The face of our tabletop robot is yours. Take the centre of the neck horn's face as datum, z up, mm.

Behind the face lies a separate dark visor, 1.5 thick and cemented to the inside of your wall, with two eye rings, 18.6 across, 26 apart, at z 35.2, their fronts 22.5 ahead. They must look out freely, and the eyes' board behind them is 45 wide. The neck bracket offers a sheet face 8 ahead of the axis with screw holes at x ±9.6, z 20.2; 2.2 x 9.5 tapping screws come from behind. The rear half of the head meets yours in the plane through the axis, and one more such screw through it arrives at x 0, z 52, seating 7 ahead.

The neck turns in a 26.4 hole; outside the neck, stay above z 10. Keep within 70 wide and 65 high. Children will expect a friendly face with a mouth. A tumble pushes it back with 27 N above the eyes. 600 a year.

This is the most looked-at surface of the robot and has bosses behind it, so it is injection-moulded in white ABS with a 1.8 mm wall.

The shell is 54 mm wide, 62 over the ears, and reaches 23 mm ahead, just past the eye rings. Inside there are about 50 mm; the visor's sides, with their cement, take 1.6 mm each, which leaves a good 46 mm for the 45 mm board. The 25 mm neck leaves 0.7 mm all round in its hole.

The visor's window runs from z 25 to 45.5, about 1 mm beyond the rings above and below, and wraps round the sides. It stops 9.8 mm ahead of the axis, so a strip of wall still joins crown and jaw on each side. Its edges have draft and the mouth is a plain oval slot, so both form between the two mould halves without slides.

Three bosses, 4.4 mm at their ends, take tapping screws from behind: two on the neck bracket, which take the push, and one under the crown that draws the halves together.

The holes in these bosses reach 19.5 mm ahead of the axis, which leaves about 2 mm to the outer surface, close to the wall's 1.8 mm. Holes 1 mm shorter would leave about 3 mm, and sink marks could show beside the mouth and on the brow; a fine texture on the face hides the rest. Where the wall curves across a hole, the hole ends at its inside, so the wall is nowhere thinned.

The part in CadQuery (millimetres):

```python
"""Head front. The origin is the centre of the neck horn's face; z is up, and ahead is -y."""

import math
import cadquery as cq

RIGHT, LEFT = -1, 1
WALL = 1.8
DRAFT = 1
HEAD = [(10.5, -27, 27, -22, 23), (35, -27.2, 27.2, -22.5, 23.2), (61, -27, 27, -22, 23)]
HEAD_POWERS = (3.8, 3)  # ahead, behind: 2 an ellipse, 3 full, 6 nearly square
HEAD_DOME = 14
HEAD_AT = cq.Plane((0, 0, 0), (0, 0, 1), (0, -1, 0))
NECK_D, NECK_FROM, NECK_TO = 25, 3, 18
EAR_D, EAR_Z, EAR_X, EAR_EDGE, EAR_DOME = 18, 30.5, 31, 2.5, 40
VISOR_END, VISOR_FROM, VISOR_TO, VISOR_R = -9.8, 25, 45.5, (4, 9)  # the window wraps round the face as far as VISOR_END
EYE_Y = -22.5
MOUTH, MOUTH_Z = (11, 2.4), 19.4
MAST_Y = 8
MAST_SCREW_X, MAST_SCREW_Z, CROWN_Y, CROWN_Z = 9.6, 20.2, -7, 52
HEAD_BOSS_D, HEAD_PILOT, HEAD_PILOT_L = 4.4, 1.8, 11.5  # the pilots reach about to the wall's inside, against sink marks


def section(x, y0, y1, z0, z1, mid, slope, front):
    """The outline across X at x: y0 to y1 wide at height mid, z0 to z1 high, or only what lies above mid. Both halves lean in from mid by slope, the draft."""
    y, half, edges = (y0 + y1) / 2, (y1 - y0) / 2, []
    for high, power in list(zip((z1 - mid, z0 - mid), HEAD_POWERS))[: 1 if front else 2]:
        lean = min(slope * abs(high), 0.6 * half)
        turns = [k * math.pi / 400 for k in range(401)]
        rise = [abs(math.sin(t)) ** (2 / power) if 0 < k < 400 else 0 for k, t in enumerate(turns)]
        fine = [cq.Vector(x, y + (half - lean * r) * math.copysign(abs(math.cos(t)) ** (2 / power), math.cos(t)), mid + high * r) for t, r in zip(turns, rise)]
        run = [0]
        for a, b in zip(fine, fine[1:]):
            run.append(run[-1] + (b - a).Length)
        points = [fine[0]]
        for k in range(1, 12):
            s = run[-1] * k / 12
            i = sum(r <= s for r in run) - 1
            points.append(fine[i] + (fine[i + 1] - fine[i]) * ((s - run[i]) / (run[i + 1] - run[i])))
        points.append(fine[-1])
        ways = [cq.Vector(0, -lean, way * high).normalized() * (run[-1] / 12) for way in (1, -1)]
        edges.append(cq.Edge.makeSpline(points, tangents=ways, parameters=list(range(13)), scale=False))
    if front:
        edges.append(cq.Edge.makeLine(cq.Vector(x, y0, mid), cq.Vector(x, y1, mid)))
    return cq.Wire.assembleEdges(edges)


def rounded(s, depth):
    """Rows that close the end s over depth with a dome."""
    return [
        (s[0] + depth * (1 - math.sqrt(1 - f * f)), *(v * f for v in s[1:]))
        for f in (0.12, 0.2, 0.3, 0.4, 0.5, 0.6, 0.7, 0.8, 0.87, 0.93, 0.97, 0.99, 1)
    ]


def even(rows):
    """Rows at even steps, on curves that pass through the given ones and never overshoot them: a loft through uneven sections bulges."""
    steps = [math.hypot(b[0] - a[0], max(abs(v - u) for u, v in zip(a[1:], b[1:]))) for a, b in zip(rows, rows[1:])]
    rates = [[(v - u) / h for u, v in zip(a, b)] for a, b, h in zip(rows, rows[1:], steps)]
    slopes = [rates[0], *([2 * p * q / (p + q) if p * q > 0 else 0 for p, q in zip(a, b)] for a, b in zip(rates, rates[1:])), rates[-1]]
    out, count = [], min(max(round(sum(steps) / 15), 20), 40)
    for i in range(count):
        s, k = i * sum(steps) / (count - 1), 0
        while k < len(steps) - 1 and s > steps[k]:
            s, k = s - steps[k], k + 1
        t, h = s / steps[k], steps[k]
        out.append([
            (1 + 2 * t) * (1 - t) ** 2 * a + t * (1 - t) ** 2 * h * p + t * t * (3 - 2 * t) * b + t * t * (t - 1) * h * q
            for a, b, p, q in zip(rows[k], rows[k + 1], slopes[k], slopes[k + 1])
        ])
    return out


def laid(rows, wall):
    if wall:
        def slope(k, i):
            a, b = rows[max(k - 1, 0)], rows[min(k + 1, len(rows) - 1)]
            return (b[i] - a[i]) / (b[0] - a[0])

        rows = [(r[0], *(r[i] + wall * math.hypot(1, slope(k, i)) * (1 if i % 2 else -1) for i in range(1, 5))) for k, r in enumerate(rows)]
    for way in (1, -1):
        first, *rest = rows[::way]
        first = (first[0] + way * wall, *first[1:])
        rows = (rounded(first, way * (HEAD_DOME - wall)) + rest)[::way]
    return even(rows)


def lofted(rows, wall=0.0, front=False, draft=1.5):
    """A smooth solid through rows (x, y0, y1, z0, z1), with a dome at each end.
    With wall: the room inside. front: gives only the front half; a room then reaches 1 past it, so that a half shell is the one less the other."""
    rows = laid(rows, wall)
    mid = -1 if front and wall else 0
    near = [(rows[max(k - 1, 0)], rows[min(k + 1, len(rows) - 1)]) for k in range(len(rows))]
    steep = [min(math.hypot(1, max(abs(b[1] - a[1]), abs(b[2] - a[2])) / (b[0] - a[0])), 4) for a, b in near]
    wires = [section(*r, mid, math.tan(math.radians(draft)) * s, front) for r, s in zip(rows, steep)]
    return cq.Workplane(obj=cq.Solid.makeLoft(wires).moved(HEAD_AT.location))


def pin(x, z, y0, y1, d, angle=DRAFT):
    """A round core or boss along y: d across at y0, and wider toward y1 by the angle."""
    long = abs(y1 - y0)
    cone = cq.Solid.makeCone(d / 2, d / 2 + long * math.tan(math.radians(angle)), long, cq.Vector(x, y0, z), cq.Vector(0, y1 - y0, 0))
    return cq.Workplane(obj=cone)


def head_fittings(inset):
    """The neck and both ears, or with inset the room in them."""
    dome = (
        cq.Workplane("XY")
        .sphere(EAR_DOME - inset)
        .rotate((0, 0, 0), (0, 0, 1), 180)
        .translate((EAR_X - EAR_DOME, 0, EAR_Z))
    )
    ear = (
        cq.Workplane("YZ", origin=(EAR_X - EAR_D / 2, 0, EAR_Z))
        .circle(EAR_D / 2 - inset)
        .extrude(EAR_D)
        .intersect(dome)
        .edges(">X")
        .fillet(EAR_EDGE - inset)
    )
    neck = (
        cq.Workplane("XY", origin=(0, 0, NECK_FROM - inset))
        .circle(NECK_D / 2 - inset)
        .extrude(NECK_TO - NECK_FROM + 2 * inset)
    )
    return neck.union(ear).union(ear.mirror("YZ"))


def head_skin(inset=0):
    """The outer body of the front half of the head, or with inset the room in it."""
    past = 1 if inset else 0
    ahead = cq.Workplane("XY").box(80, 40, 80, centered=(True, False, False)).translate((0, past - 40, 0))
    return lofted(HEAD, inset, front=True).union(head_fittings(inset).intersect(ahead))


def visor_window():
    """A notch across the face, with draft on its upper and lower edge."""
    front, flare = EYE_Y - 5, (VISOR_END - EYE_Y) * math.tan(math.radians(DRAFT))
    window = (
        cq.Workplane("YZ")
        .polyline([(front, VISOR_FROM - flare), (VISOR_END, VISOR_FROM), (VISOR_END, VISOR_TO), (front, VISOR_TO + flare)])
        .close()
        .extrude(EAR_X, both=True)
    )
    for z, r in zip((VISOR_FROM, VISOR_TO), VISOR_R):
        window = window.edges(cq.selectors.NearestToPointSelector((0, VISOR_END, z))).fillet(r)
    return window


def head_bosses():
    """The front half is screwed to its masts of the neck bracket, and one screw under the crown draws the halves together."""
    inside = lofted(HEAD, WALL / 2)
    bosses = []
    for x, z, top in [*[(s * MAST_SCREW_X, MAST_SCREW_Z, -MAST_Y) for s in (RIGHT, LEFT)], (0, CROWN_Z, CROWN_Y)]:
        pilot = pin(x, z, -MAST_Y - HEAD_PILOT_L, top, HEAD_PILOT - 0.1, DRAFT / 2)
        bosses.append(pin(x, z, top, EYE_Y - 5, HEAD_BOSS_D).cut(pilot).intersect(inside))
    return bosses


mouth = (
    cq.Workplane("XZ", origin=(0, -MAST_Y, MOUTH_Z))
    .ellipse(MOUTH[0] / 2, MOUTH[1] / 2)
    .extrude(-EYE_Y)
)

shell = head_skin().cut(head_skin(WALL)).cut(visor_window()).cut(mouth)
for boss in head_bosses():
    shell = shell.union(boss)

result = shell
```
